A centrifuge's lid has an outer shell and needs an inner skin that closes it towards the rotor. 3,000 a year; flame-retardant, wiped with ethanol. Datum: spin axis (y forward) and the deck's top face.

- Shell: 253 mm wide inside, y −127 to 154, inner top at height 25.
- A rubber lip at 108.5 mm radius stands 3.4 mm high and should be bent by 0.8 mm all round.
- Six screws go up into shell posts ending at height 12.6: (±81, −88), (±97, −88), (±100, 130).
- Hinge pins 5 x 50 at x ±89, y −120.5, height 15, with knuckles 29.6 mm wide. A steel leaf takes each pin's rearward pull; its arms, 18 to 20 mm either side of the pin's middle, need support at y −50, height 10.6.
- A window's flange, 39 mm across, needs support at height 23 in the middle.
- A lock striker, 18 mm wide, screws through at x 10 and 21, y 135.5, its top at 10.6.
- Under the striker the deck carries a kerb 4 mm high, x ±4, y 124 to 151.5, and two screw heads 3.9 mm high at (±10.5, 145.5). At the rear the housing's rim stands 6 mm high from y −126 back.
- Air from the chamber must reach vent slots in the shell's rear, x ±20, without filling the lid.

The lip decides the first size: a smooth face 2.6 mm above the deck bends it by 0.8 mm. The rest of the part stands on that face's back. It is moulded in flame-retardant ABS with a straight pull, the smooth side in the cavity.

The skin is 2 mm. Ribs 1.4 mm thick and 6 mm high stiffen the wide flat, and the one at y −50 carries the arms of the hinge leaves. At the screws and the striker the skin rises in cups 8 mm deep, which meet the shell's posts and keep the screw heads and the striker's plate above the sealing face. The striker's cup also clears the kerb and screw heads on the deck, and the skin's rear edge rises 5 mm beside the housing's rim.

In the middle a round wall rises to height 23 and carries the window's flange. At the rear, five slots of 24 x 4 mm open into a duct 46 mm wide, whose walls end 0.4 mm under the shell, so most of the air goes to the vents. But that gap is some 180 mm long: 70 mm² against about 160 mm² of vent slots, so up to three tenths of the air can leak into the lid. A strip of flame-retardant foam 1 mm thick, stuck inside the shell over the walls, must close it.

Saddles 2.4 mm thick cradle each pin, 22 mm either side of its middle, with a pocket between them for the knuckle. On a 2 mm skin they are twice as thick as the usual limit for ribs, 60% or 1.2 mm; the duct's walls, 1.8 mm, and the ribs, 1.4 mm, are over it too. So shallow sink marks will show on the smooth face under all of them. The lip crosses twelve of these, but its 0.8 mm of bend takes them up.

CAD program (FreeCAD, mm):

```python
"""Liner, lid shut. The origin lies on the spin axis, 189 mm below the deck's top face."""

from math import radians, tan

import FreeCAD as App
import Part
from FreeCAD import Vector

WIDTH = 270
REAR = -135
CORNER = 26
DRAFT = 2
BOTTOM = 22
DECK = 189
PLAY = 0.3
CLEAR_ST = 4
CORNER_SCREW = (100, 130)  # the front screws, at x 100 and -100
LID_FRONT = 157
LID_TOP = 216.5
LID_EDGE = 18
LID_WALL = 2.5
PORT_FLANGE = 39
HINGE_X = 89
HINGE_Y = -120.5
HINGE_Z = 204
POCKET_W = 30.4
PIN_D = 5
PIN_L = 50
LINER_Z, LINER_T, CUP, SADDLE_X, RIB_TOP = 191.6, 2, 8, 22, 199.6
LINER_SCREWS = [(s * x, y) for x, y in ((HINGE_X - 8, -88), (HINGE_X + 8, -88), CORNER_SCREW) for s in (-1, 1)]
LOCK_Y = 133
STRIKER_Y = LOCK_Y + 2.5
STRIKER_SCREWS = [(x, STRIKER_Y) for x in (10, 21)]
HINGES = [Vector(s * HINGE_X, HINGE_Y, HINGE_Z) for s in (-1, 1)]


def outline(x0, x1, y0, y1, z, corner=0.0):
    """A rectangular wire at height z, with rounded corners if asked."""
    if not corner:
        return Part.makePolygon([Vector(x0, y0, z), Vector(x1, y0, z), Vector(x1, y1, z),
                                 Vector(x0, y1, z), Vector(x0, y0, z)])
    centres = [(x1 - corner, y1 - corner), (x0 + corner, y1 - corner),
               (x0 + corner, y0 + corner), (x1 - corner, y0 + corner)]
    arcs = [Part.makeCircle(corner, Vector(x, y, z), Vector(0, 0, 1), 90 * k, 90 * k + 90)
            for k, (x, y) in enumerate(centres)]
    edges = []
    for k, arc in enumerate(arcs):
        following = arcs[(k + 1) % 4]
        edges += [arc, Part.makeLine(arc.valueAt(arc.LastParameter), following.valueAt(following.FirstParameter))]
    return Part.Wire(edges)


def pad(x0, x1, y0, y1, z0, z1, taper=0.0, corner=0.0):
    """A block that rises or hangs from z0 to z1 and narrows by its taper."""
    d = abs(z1 - z0) * tan(radians(taper))
    start = outline(x0, x1, y0, y1, z0, corner)
    end = outline(x0 + d, x1 - d, y0 + d, y1 - d, z1, corner - d if corner else 0)
    return Part.makeLoft([start, end], True, True)


def boss(d, z0, z1, taper=0.5):
    """A round post or core pin, d across at z0."""
    height = z1 - z0
    return Part.makeCone(d / 2, d / 2 - height * tan(radians(taper)), height, Vector(0, 0, z0))


def slot(spacing, d, height):
    """An upright slot along y, d wide, with its end centres spacing apart."""
    r, y = d / 2, spacing / 2
    wire = Part.Wire([
        Part.makeCircle(r, Vector(0, y, 0), Vector(0, 0, 1), 0, 180),
        Part.makeLine(Vector(-r, y, 0), Vector(-r, -y, 0)),
        Part.makeCircle(r, Vector(0, -y, 0), Vector(0, 0, 1), 180, 360),
        Part.makeLine(Vector(r, -y, 0), Vector(r, y, 0)),
    ])
    return Part.Face(wire).extrude(Vector(0, 0, height))


def lean_in(z):
    return (z - BOTTOM) * tan(radians(DRAFT))


def case(z0, z1, inset=0.0, front=LID_FRONT + lean_in(DECK), taper=DRAFT):
    """A drafted block on the lid's plan."""
    s = inset + lean_in(z0)
    return pad(s - WIDTH / 2, WIDTH / 2 - s, REAR + s, front - s, z0, z1, taper, CORNER - s)


def dome(inset=0.0):
    """The lid's outside, or the room that lies inset behind it."""
    top = LID_TOP - inset
    body = case(DECK - inset, top, inset)
    return body.makeFillet(LID_EDGE - inset, [e for e in body.Edges if e.CenterOfMass.z > top - 0.1])


def pin_seat():
    """Clear of the pin's rear side, so that the leaf takes its pull."""
    seat = slot(2 * PLAY, PIN_D + 0.1, PIN_L).rotated(Vector(0, 0, 0), Vector(0, 1, 0), 90)
    return seat.translated(Vector(-PIN_L / 2, -PLAY, 0))


def under_liner(rise=0.0):
    """All that lies under the liner's lower face, or under a skin so far above it."""
    z, apron = LINER_Z + rise, HINGE_Y + 1.5 + rise / 3
    profile = [(-WIDTH, 0), (WIDTH, 0), (WIDTH, z), (apron, z), (apron - 6, z + 5), (-WIDTH, z + 5), (-WIDTH, 0)]
    section = Part.Face(Part.makePolygon([Vector(-WIDTH, y, h) for y, h in profile]))
    body = section.extrude(Vector(2 * WIDTH, 0, 0))
    raised = [boss(9 + 2 * rise, z - 1, z + CUP, 2).translated(Vector(x, y, 0)) for x, y in LINER_SCREWS]
    raised.append(pad(-17 - rise, 29 + rise, STRIKER_Y - 13.5 - rise, LID_FRONT + 5, z - 1, z + CUP, 4, 1.5 + rise))
    return body.multiFuse(raised).removeSplitter()


port, half = LID_TOP - LID_WALL - 2, POCKET_W / 2

ribs = [boss(PORT_FLANGE - 3, LINER_Z, port, 1)]
for x in (-24, 24):  # air duct to the vent slots
    ribs += [pad(x - 0.9, x + 0.9, REAR, -69, LINER_Z, LID_TOP, 0.5),
             pad(x - 0.7, x + 0.7, -70, 112, LINER_Z, RIB_TOP, 0.5)]
ribs.append(pad(-24, 24, -71, -69.2, LINER_Z, LID_TOP, 0.5))
for y in (-50, 40, 111):
    ribs.append(pad(-120, 120, y - 0.7, y + 0.7, LINER_Z, RIB_TOP, 0.5))
for x in [s * HINGE_X + dx for s in (-1, 1) for dx in (-SADDLE_X, SADDLE_X)]:  # saddles under the pins
    ribs += [pad(x - 1.2, x + 1.2, REAR, 40, LINER_Z, HINGE_Z - 1, 0.5),
             pad(x - 1.2, x + 1.2, HINGE_Y + 3.5, -30, LINER_Z, HINGE_Z + 6, 0.5),
             pad(x - 0.7, x + 0.7, 40, 111, LINER_Z, RIB_TOP, 0.5)]

liner = under_liner(LINER_T).multiFuse(ribs).removeSplitter()
liner = liner.cut(under_liner())
liner = liner.common(dome(LID_WALL + 0.4))
liner = liner.cut(boss(PORT_FLANGE - 7, LINER_Z, port, 1))

for hinge in HINGES:
    pocket = pad(-half - 0.5, half + 0.5, -15, 19, -15, 15)
    liner = liner.cut(pocket.translated(hinge)).cut(pin_seat().translated(hinge))

holes = [Part.makeCylinder(CLEAR_ST / 2 + 0.1, LINER_T + CUP, Vector(x, y, LINER_Z))
         for x, y in LINER_SCREWS + STRIKER_SCREWS]
holes += [slot(24 - 4, 4, LINER_T + CUP).translated(Vector(x, -88, LINER_Z)) for x in (-16, -8, 0, 8, 16)]
liner = liner.cut(holes).removeSplitter()

result = liner
Part.show(result)
```
